A doll looks up and down by tilting this cradle, which carries both eyes and the servo that turns them sideways.

Datum: midway between the eyes; x left, y back, z up, mm.

- It tilts 15° each way on 3 mm pins along x, between fixed posts whose inner faces are at x=±3.3.
- At x=±31 each eye turns on an upright post, 4.4 across. Shoulder and washer leave it z=−2.15 to 2.15.
- Sideways servo: body 22.8 × 12.2, ears 32.3 long, holes 27.8 apart. Its output points up at (0,33), ears' underside at z=−17.45; the body reaches from x=−6.1 to 16.7.
- A 1 mm wire link tilts the cradle at (0,−4.4,9), with up to 18 N.
- A tie wire joins the eyes at y=13; its top is at z=−0.2.
- 200 a year, indoors.

Light, small and with bores in two directions, this suits PA12 powder printing; only the wire's 1.15 mm hole is drilled afterwards.

A bar 65 mm wide and 4 mm thick runs behind the tilt axis and ends in a ring for each eye. The rings are 4 mm high, which leaves 0.15 mm above and below, and their 4.7 mm bores leave 0.15 mm round the posts. The middle hub is 6.2 mm long, so it has 0.2 mm to each fixed post.

The tilt lever is 1.6 mm thick and 4 mm wide. At the hub it sees 18 × 6.5 / 4.3 mm³ = 27 MPa, where PA12 bears about 45.

The servo hangs behind and below. Its arm leaves the bar at z = 0.5, passes 0.7 mm over the tie wire, and only then drops to a 4 mm shelf with a window for the servo.

The part in FreeCAD (millimetres):

```python
"""Eye cradle. It tilts on the eye pin, and carries both eyes and their pan servo.

The origin is 65 mm behind the brief's datum: y here is the brief's y less 65; x and z are the same.
"""

import FreeCAD as App
import Part
from FreeCAD import Vector

X = Vector(1, 0, 0)


def rod(a, b, r):
    a, b = Vector(*a), Vector(*b)
    return Part.makeCylinder(r, (b - a).Length, a, b - a)


def block(x0, x1, y0, y1, z0, z1):
    return Part.makeBox(x1 - x0, y1 - y0, z1 - z0, Vector(x0, y0, z0))


EYE_X = 31
EYE_Y = -65
MICRO_LONG, MICRO_WIDE, MICRO_EARS, MICRO_PITCH, MICRO_AHEAD = 22.8, 12.2, 32.3, 27.8, 6.1
RUN_GAP = 0.15  # round a pin in a printed bore
HORN_HOLES = (10, 14)
HORN_Z = 14.25
LINK_HOLE = 1.15
LEVER_T = 1.6
DECK_Z, DECK_T = 21, 3
DECK_TOP = DECK_Z + DECK_T
EYE_PIN = 3
POST_X = (3.3, 6.2)
EYE_POST = 4.4
POST_PLAY = RUN_GAP
EYE_LEVER_Z = -3.2
PAN_R = 19
SERVO_Z = DECK_TOP + MICRO_WIDE / 2 + 0.1
TILT_SERVO_Y, PAN_SERVO_Y = -3, EYE_Y + PAN_R + HORN_HOLES[1]


def crank(servo_y):
    """Lever and horn stand square to their link, and make a parallelogram."""
    return Vector(0, -SERVO_Z, servo_y - EYE_Y).normalize() * HORN_HOLES[0]


def servo_seat(y, z, thick, rail=3):
    """A wall for a servo's ears, and its window and pilot holes."""
    mid = MICRO_LONG / 2 - MICRO_AHEAD
    z0, z1 = z - thick, z
    half = MICRO_WIDE / 2
    wall = block(mid - MICRO_EARS / 2 - 0.8, mid + MICRO_EARS / 2 + 0.8, y - half - rail, y + half + rail, z0, z1)
    window = block(mid - MICRO_LONG / 2 - 0.25, mid + MICRO_LONG / 2 + 0.25, y - half - 0.1, y + half + 0.1, z0 - 1, z1 + 1)
    pilots = [rod((x, y, z0 - 1), (x, y, z1 + 1), 0.8) for x in (mid - MICRO_PITCH / 2, mid + MICRO_PITCH / 2)]
    return wall.cut([window] + pilots)


def eye_lever(arm):
    """In y and z, about the eyes' axis."""
    start = Vector(-LEVER_T / 2, EYE_Y, 0)
    end = start + arm
    side = X.cross(arm).normalize() * 2
    tip = end + arm * (2 / arm.Length)
    outline = Part.Wire([
        Part.makeLine(start + side, end + side),
        Part.Arc(end + side, tip, end - side).toShape(),
        Part.makeLine(end - side, start - side),
        Part.makeLine(start - side, start + side),
    ])
    lever = Part.Face(outline).extrude(X * LEVER_T)
    return lever.cut(Part.makeCylinder(LINK_HOLE / 2, LEVER_T + 2, end - X, X))


shelf = EYE_LEVER_Z - HORN_Z

bar = block(-EYE_X - 1.5, EYE_X + 1.5, EYE_Y + 5.5, EYE_Y + 9.5, -2, 2)
struts = [block(x - 1.5, x + 1.5, EYE_Y, EYE_Y + 8, -2, 2) for x in (-EYE_X, 0, EYE_X)]
rings = [rod((x, EYE_Y, -2), (x, EYE_Y, 2), 3.7) for x in (-EYE_X, EYE_X)]
post_holes = [rod((x, EYE_Y, -3), (x, EYE_Y, 3), EYE_POST / 2 + POST_PLAY) for x in (-EYE_X, EYE_X)]

hub = rod((0.2 - POST_X[0], EYE_Y, 0), (POST_X[0] - 0.2, EYE_Y, 0), 3.5)
lever = eye_lever(crank(TILT_SERVO_Y))

points = [
    (EYE_Y + 6, 0.5),
    (PAN_SERVO_Y - 8.5, 0.5),
    (PAN_SERVO_Y - 8.5, shelf - 4),
    (PAN_SERVO_Y - 3, shelf - 4),
    (PAN_SERVO_Y - 3, 4.5),
    (EYE_Y + 6, 4.5),
]
outline = Part.makePolygon([Vector(-16, y, z) for y, z in points + points[:1]])
bracket = Part.Face(outline).extrude(X * 4.6)

seat = servo_seat(PAN_SERVO_Y, shelf, 4)
pin_hole = rod((-5, EYE_Y, 0), (5, EYE_Y, 0), EYE_PIN / 2 + RUN_GAP)

cradle = bar.multiFuse(struts + rings + [hub, lever, bracket, seat])
cradle = cradle.cut(post_holes + [pin_hole])

result = cradle.removeSplitter()
Part.show(result)
```
